Water has to get from a valve under a drone's belly to the nozzle in front. Distances are forward from the valve's vertical hose axis.

The valve's compression fitting takes a 10 mm tube and stops it at 26 mm. The brass nozzle has a 10.1 mm socket whose floor is at 356 mm; the joint there is permanent and must be watertight. Between 92 and 171 mm a two-part nylon housing grips the pipe in a 10 mm bore. The pipe is straight and level.

It carries 15 litres a minute at 5 bar, and the jet pushes back along it with 6.5 N. We'd like to lose no more than 0.2 bar on the way. It stays wet between jobs and gets knocked in the vehicle. Mass counts, as with everything that flies. 50 a year.

The fitting sets the outside at 10 mm and the two stops set the length at 330 mm, which leaves wall and material to choose.

A 1 mm wall gives an 8 mm bore. Water then runs at 0.25 l/s / 50 mm² = 5 m/s and loses about 0.1 bar over the length. A 1.5 mm wall would roughly double that and add weight. Pressure hardly matters: 0.5 MPa × 8 / 2 = 2 MPa in the wall.

I choose 304 stainless. It stays clean when left wet, resists dents under the fitting's ring and can be soldered into the brass nozzle. Aluminium would be lighter, but it is hard to solder and corrodes against wet brass. The steel tube weighs about 75 g.

The part is stock tube, sawn square at both ends. It has no holes or threads, so nothing weakens it where the housing grips.

CAD program (OpenSCAD, mm):

```openscad
// Lance, drawn upright: z = 0 is its end at the fitting's stop, 26 mm forward of the hose axis, and z points forward to the nozzle.

$fn = 96;

TUBE_WALL = 1;
LANCE_D = 10;
LANCE_LENGTH = 330;
eps = 0.01;

difference() {
    cylinder(d = LANCE_D, h = LANCE_LENGTH);
    translate([0, 0, -eps])
        cylinder(d = LANCE_D - 2 * TUBE_WALL, h = LANCE_LENGTH + 2 * eps);
}
```
